A hollow shaft takes the drive from a gear at the back of a robot's forearm to a reducer at its front. Zero is the front face of its rear bearing.

- Bearing: 45 x 68 x 12. Behind it come a 1 mm shim and a gear with a 45 mm bore, pressed on over a key 8 x 5 x 18.
- The gear goes on last, with the shaft in place. The 7 kN that this takes must not pass through the bearing.
- Reducer input: internal involute spline, module 1.25, 37 teeth, 25°, from 742 to 772 mm ahead. It must slide in.
- Inside turns another shaft, 32 mm across, at a different speed. From 768 mm ahead it carries a coupling, 34 mm across.
- At 90 mm ahead a 28 mm shaft crosses, its axis 41 mm from this one's.
- 37.5 N m, 2,970 rpm.
- Clean, dry space. Yearly need: 1,500.

Neighbours decide the diameters. The crossing shaft leaves a radius of 41 − 14 = 27 mm, and the inner one needs more than 16, or 17 at its coupling. A tube 50 mm outside and 36 inside keeps 2 mm clear of both shafts, and 1 mm clear of the coupling, which reaches 3 mm into its front end. Its torsion stress is about 2 MPa, and over 0.75 m it would whirl only near 13,000 rpm, so no middle bearing is needed.

I start from drawn 42CrMo4 tube. The rear 38 mm are ground to 45 for bearing and gear, and the step up to 50 is the bearing's shoulder. The front end is splined and induction-hardened, because it slides in the reducer.

The key's seat is the thin spot. A low key, sunk by 3.1 mm, leaves 1.4 mm of wall above the bore.

For fitting the gear, the bore's rear end has an M37 x 1 thread, 6 mm long. A puller screwed in there draws the gear on against the tube itself, so the bearing feels nothing.

The model, in build123d:

```python
"""A4 tube. z = 0 is its rear end, 38 mm behind the brief's zero, and z points ahead."""

import math
from functools import cache
from typing import NamedTuple
from build123d import *

X, Y, Z = Vector(1, 0, 0), Vector(0, 1, 0), Vector(0, 0, 1)
ORIGIN = (0, 0, 0)
CUT = Mode.SUBTRACT
LEAD_IN = 0.5
SNUG = 0.006


def at(origin, way=Z, key=None):
    """A place whose z points that way; key is where its x (a keyway, a tooth, a plug) points."""
    return Plane(origin, x_dir=key or (Y if abs(way.X) > 0.9 else X - way * way.X), z_dir=way).location


def polar(radius, degrees, centre=(0, 0)):
    return centre[0] + radius * math.cos(math.radians(degrees)), centre[1] + radius * math.sin(math.radians(degrees))


class Spline(NamedTuple):
    """Involute, and centred on its flanks; the teeth have a gear's depth and a pressure angle of 25 degrees"""
    module: float
    teeth: int
    run_out: float  # length of the neck that the hob runs into

    @property
    def d(self):
        return self.module * (self.teeth + 2)

    @property
    def neck(self):
        return round(self.module * (self.teeth - 2.5) - 0.2, 1)


WRIST_KEY, TUBE_KEY = (5, 5, 16, 3), (8, 5, 18, 3.1)
A4_SPLINE = Spline(1.25, 37, 14)
SPLINE_ANGLE = 25
SPLINE_PLAY = 0.08
BACKLASH = 0.12


class Shaft(NamedTuple):
    steps: list  # diameter and length of each, from z = 0
    keys: list  # z of each key's middle
    bore: float = 0
    key: tuple = WRIST_KEY
    splines: tuple = (None, None)  # on the first and the last step
    cones: list = []  # that lead a seal's lip onto its track: the step, its near or far end (0 or 1), depth and length

    @property
    def length(self):
        return sum(length for _, length in self.steps)

    def diameter(self, z):
        return next(d for k, (d, _) in enumerate(self.steps) if z <= sum(length for _, length in self.steps[:k + 1]))

    def splined_ends(self):
        """Each spline, and the z of its free end."""
        ends = (0, self.steps[0][1], 1), (self.length, self.length - self.steps[-1][1], -1)
        return [(spline, end, shoulder - s * spline.run_out, shoulder) for spline, (end, shoulder, s) in zip(self.splines, ends) if spline]


A4_TUBE = Shaft([(45 + SNUG, 38), (50, 728), (A4_SPLINE.d, 43)], [15], 36, TUBE_KEY, (None, A4_SPLINE))
A4_PULLER = (37, 1, 6)


def outline(corners):
    """A sketch through corners (x, y) or (x, y, radius)."""
    points, turns = [Vector(*corner[:2]) for corner in corners], []
    for k, (here, corner) in enumerate(zip(points, corners)):
        back, ahead = (points[k - 1] - here).normalized(), (points[(k + 1) % len(points)] - here).normalized()
        radius, half = sum(corner[2:]), math.radians(back.get_angle(ahead)) / 2
        reach, rise = radius / math.tan(half), radius / math.sin(half) - radius
        turns.append([here + back * reach, here + (back + ahead).normalized() * rise, here + ahead * reach] if radius else [here])
    edges = []
    for turn, following in zip(turns, turns[1:] + turns[:1]):
        edges += [Edge.make_three_point_arc(*turn)] if len(turn) > 1 else []
        edges.append(Edge.make_line(turn[-1], following[0]))
    sketch = Face(Wire(edges))
    return sketch if sketch.normal_at().Z > 0 else -sketch


def side(y):
    return Plane.XZ.offset(-y)


def slab(sketch, way, start, end, mode=Mode.ADD, rounds=(0, 0), draft=0):
    """Extrudes a sketch in (y, z), (x, z) or (x, y) along X, Y or Z, with a radius round either end."""
    plane = Plane.YZ.offset(start) if way == X else side(start) if way == Y else Plane.XY.offset(start)
    with BuildPart() as block:
        extrude(plane * sketch, end - start, dir=way, taper=draft)
        for k, radius in zip((0, -1), rounds):
            if radius:
                fillet(block.faces().sort_by(Axis(ORIGIN, way))[k].edges(), radius)
    add(block.part, mode=mode)


def turned(corners, place=Pos(), mode=Mode.ADD):
    """Revolves corners (r, z) about the z of that place."""
    add(place * Solid.revolve(Plane.XZ * outline(corners), 360, Axis.Z), mode=mode)


def rod(d, start, end, place=Pos(), mode=Mode.ADD):
    places = place if isinstance(place, list) else [place]
    add([p * Solid.make_cylinder(d / 2, abs(end - start), Plane.XY.offset(min(start, end))) for p in places], mode=mode)


def sleeve(bore, d, start, end):
    return [(bore / 2, start), (d / 2, start), (d / 2, end), (bore / 2, end)]


def flank(module, teeth, radius, backlash, angle=20):
    """Half the angle that an involute tooth spans at that radius."""
    pitch = module * teeth / 2
    roll = [math.acos(min(1, pitch * math.cos(math.radians(angle)) / r)) for r in (pitch, radius)]
    return math.degrees((math.pi * module / 2 - backlash) / 2 / pitch + math.tan(roll[0]) - roll[0] - math.tan(roll[1]) + roll[1])


def tooth_flanks(module, teeth, backlash, angle, heights):
    radii = [module * (teeth / 2 + h) for h in heights]
    return [[polar(r, k * 360 / teeth + s * flank(module, teeth, r, backlash, angle)) for r in radii[::-s]] for k in range(teeth) for s in (-1, 1)]


@cache
def toothed(module, teeth, backlash=BACKLASH, angle=20, heights=(-1.25, 0, 1)):
    flanks = tooth_flanks(module, teeth, backlash, angle, heights)
    edges = [e for a, b in zip(flanks, flanks[1:] + flanks[:1]) for e in (Edge.make_three_point_arc(*a), Edge.make_line(a[-1], b[0]))]
    return Face(Wire(edges))


def hob_splines(shaft):
    for spline, end, neck, shoulder in shaft.splined_ends():
        turned(sleeve(spline.neck, spline.d + 1, neck, shoulder), mode=CUT)
        teeth = toothed(spline.module, spline.teeth, SPLINE_PLAY, SPLINE_ANGLE, (-1.25, 0, 1.05))
        slab(Face(Wire.make_circle(spline.d), [teeth.outer_wire()]), Z, *sorted((end, neck)), CUT)


def key_outline(key):
    with BuildSketch() as sketch:
        SlotOverall(key[2], key[0])
    return sketch.face()


def key_seat(d, z, key):
    return at((round(d) / 2 - key[3], 0, z), X, Z)


def key_seats(shaft, place=Pos()):
    return [place * key_seat(shaft.diameter(z), z, shaft.key) for z in shaft.keys]


def shaft_profile(shaft):
    """The outside of a stepped shaft, with a lead-in at both ends; a spline's is as deep as its teeth."""
    corners, z = [], 0
    for d, length in shaft.steps:
        corners += [(d / 2, z), (d / 2, z + length)]
        z += length
    near, far = ((spline.d - spline.neck) / 2 if spline else LEAD_IN for spline in shaft.splines)
    lead_ins = {0: (near, near), len(corners) - 1: (far, far)} | {2 * step + end: sizes for step, end, *sizes in shaft.cones}
    for k, (depth, length) in sorted(lead_ins.items(), reverse=True):
        (r, z), sense = corners[k], (-1) ** k
        corners[k:k + 1] = [(r - depth, z), (r, z + sense * length)][::sense]
    return corners


def bore_profile(steps, start=0):
    """A stepped bore, (diameter, length) from start, with a lead-in at both ends."""
    corners, z = [], start
    for d, length in steps:
        corners += [(d / 2, z), (d / 2, z + length)]
        z += length
    first, last = corners[0][0], corners[-1][0]
    return [(first + LEAD_IN, start), (first, start + LEAD_IN), *corners[1:-1], (last, z - LEAD_IN), (last + LEAD_IN, z)]


def mill_keyways(shaft):
    extrude([place * key_outline(shaft.key) for place in key_seats(shaft)], shaft.key[1], mode=CUT)


def plain_shaft(shaft, bore=None):
    """A turned shaft or tube with its splines and keyways."""
    inside = bore_profile(bore or [(shaft.bore, shaft.length)]) if shaft.bore else [(0, 0), (0, shaft.length)]
    with BuildPart() as piece:
        turned(shaft_profile(shaft) + inside[::-1])
        hob_splines(shaft)
        if shaft.keys:
            mill_keyways(shaft)
    return piece.part


shaft = A4_TUBE
puller = A4_PULLER

with BuildPart() as tube:
    add(plain_shaft(shaft))
    rod(puller[0], 0, puller[2], mode=CUT)

result = tube.part
```
